Between a robot's tool face and its gripper a spacer is needed, so that an ejector and its tubes fit beside it. Heights start at the gripper's top.

- Tool face at 194 mm, to ISO 9409-1-50-4-M6: four M6 threads on a 50 mm circle at 45°, a 31.5 mm recess 6 mm deep, and a 6 mm pin at 0° on the circle that stands out 4 mm. The pin must not be able to drop out.
- Gripper: four M6 threads on a 50 mm circle at 45°.
- The ejector, 28 mm across, stands 60 mm from the axis and 68 mm high.
- Two tube fittings, 16 mm across flats and 34 mm high, stand 45 and 65 mm from the axis.
- A hose is strapped round the middle.
- All screws must be reachable with the gripper on.
- Loads: 150 N m bending or twist, when a wrist brake slips. The arm carries its weight on top of the payload.
- 300 a year.

A slim waist between two flanges leaves room for screws, hose and ejector. The stem is turned in one piece from 6061-T6 bar, so no weld sits at the loaded corners; it is then drilled, tumbled and anodised.

The waist is 32 mm across with a 22 mm bore. Bending gives 150,000 / 2,498 = 60 N/mm², far below the alloy's yield, and the bore saves about 0.2 kg. Short cones widen the waist to 35 mm at each flange, where the bending is passed on.

The flanges are 64 mm across and 8 mm thick, with four 6.6 mm holes each. The lower one clears the corners of the nearer tube fitting by 3.8 mm. An M6 head is 10 mm wide, so it clears the cone by 2.5 mm and can be reached from the side. A 31.46 mm spigot, 4 mm high, centres the stem in the tool face. The pin's hole is 6.1 mm wide, 5 mm deep and blind, so the pin is shut in once the stem is on.

The part in CadQuery (millimetres):

```python
"""Stem."""

from math import radians, tan
import cadquery as cq

CLEARANCE = {2.5: 2.9, 3: 3.4, 4: 4.5, 5: 5.5, 6: 6.6, 12: 13.5}
DRILL_POINT = 140
REAM_STOCK = 0.2
PILOT_PLAY = 0.04
LEAD_IN = 0.5
SPIGOT = 4
DOWEL_PLAY = 0.1
ISO_CIRCLE = 50
ISO_RECESS = 31.5
ISO_PIN = 6
STEM, STEM_LENGTH, STEM_BORE, STEM_FLANGE, STEM_FLANGE_THICK = 32, 194, 22, 64, 8
STEM_PIN_DEPTH = 5


def point_of(diameter, angle=DRILL_POINT):
    return diameter / 2 / tan(radians(angle / 2))


def ream(place, diameter, depth):
    """Blind dowel holes."""
    core = round(diameter - REAM_STOCK, 1)
    return (
        cq.Workplane("XZ", origin=place)
        .polyline([
            (0, 0),
            (diameter / 2, 0),
            (diameter / 2, -depth),
            (core / 2, -depth),
            (core / 2, -depth - 1),
            (0, -depth - 1 - point_of(core)),
        ])
        .close()
        .revolve(360, (0, 0), (0, 1))
    )


def stem_section():
    """z from the gripper up."""
    t, top, end = STEM_FLANGE_THICK, STEM_LENGTH, STEM_LENGTH + SPIGOT
    bore, flange, stem = STEM_BORE / 2, STEM_FLANGE / 2, STEM / 2
    plug = (ISO_RECESS - PILOT_PLAY) / 2
    return [
        (bore, LEAD_IN), (bore + LEAD_IN, 0),
        (flange - LEAD_IN, 0), (flange, LEAD_IN),
        (flange, t), (stem + 1.5, t), (stem, t + 1.5),
        (stem, top - t - 1.5), (stem + 1.5, top - t), (flange, top - t),
        (flange, top - LEAD_IN), (flange - LEAD_IN, top),
        (plug, top), (plug, end - LEAD_IN), (plug - LEAD_IN, end),
        (bore + LEAD_IN, end), (bore, end - LEAD_IN),
    ]


part = cq.Workplane("XZ").polyline(stem_section()).close().revolve(360, (0, 0), (0, 1))

# screw holes through both flanges
part = (
    part.copyWorkplane(cq.Workplane("XY", origin=(0, 0, STEM_LENGTH)))
    .polarArray(ISO_CIRCLE / 2, 45, 360, 4)
    .hole(CLEARANCE[6])
)

result = part.cut(ream((ISO_CIRCLE / 2, 0, STEM_LENGTH), ISO_PIN + DOWEL_PLAY, STEM_PIN_DEPTH))
```
